A mattress under a rolling test must not creep along its deck, so a stop lies across the deck at its front edge and another at its rear. Each is held on two rails whose centrelines are 790 mm either side of the middle. Spacers, 30 mm across, bring the seats level with the deck. The front stop is held on each rail by a slot bar with two M8 threads, 36 mm apart along the rail; the rear one has a single M8 nut per rail. Both should be the same piece. The mattress is 2,000 mm long and at least 250 thick, and may push with up to 1,570 N, reversing twice a cycle. Behind the rear stop's face each rail runs on for 50 mm and the bed for 100. We need 24 a year in a dry lab.

This is a beam between two rails 1,580 mm apart, with an upright face for the mattress and a foot for the screws. An equal angle is exactly that, so I saw it from 80 × 80 × 6 aluminium and only drill it.

With 1,570 N spread along it, the bending moment is 1,570 × 1.58 / 8 = 310 N m. The foot works as the deep part of the beam. An angle also bends askew, and with that counted the stress is about 40 MPa and the bow about 3 mm. The 80 mm upright catches the lower third of the thinnest mattress and stays out of the roller's way.

The foot points away from the mattress, so no screw head touches the cover. Each end has two 9 mm holes, 26 and 62 mm behind the face: the slot bar's 36 mm pitch, set about the middle of the foot. The rear stop uses only the nearer hole of each pair, since the rail ends before the farther one. At 1,810 mm long it overhangs both rails, which keeps the end holes well inside the metal.

The part in OpenSCAD (millimetres):

```openscad
// Mattress stop: Z runs along it from its middle, Y points up from the foot's
// underside, and X points from the face away from the mattress.

$fn = 96;

CLEAR_8 = 9;
TABLE_X = 790;
STOP = 80;
STOP_WALL = 6;
STOP_LENGTH = 1810;
STOP_SCREW = 44;
STOP_SCREW_PITCH = 36;
eps = 0.01;

module angle_section(size, wall, length) {
    linear_extrude(height = length, center = true)
        polygon([[0, 0], [size, 0], [size, wall], [wall, wall], [wall, size], [0, size]]);
}

module stop_holes() {
    for (z = [-TABLE_X, TABLE_X], s = [-1, 1])
        translate([STOP_SCREW + s * STOP_SCREW_PITCH / 2, -eps, z])
            rotate([-90, 0, 0])
                cylinder(d = CLEAR_8, h = STOP_WALL + 2 * eps);
}

module mattress_stop() {
    difference() {
        angle_section(STOP, STOP_WALL, STOP_LENGTH);
        stop_holes();
    }
}

mattress_stop();
```
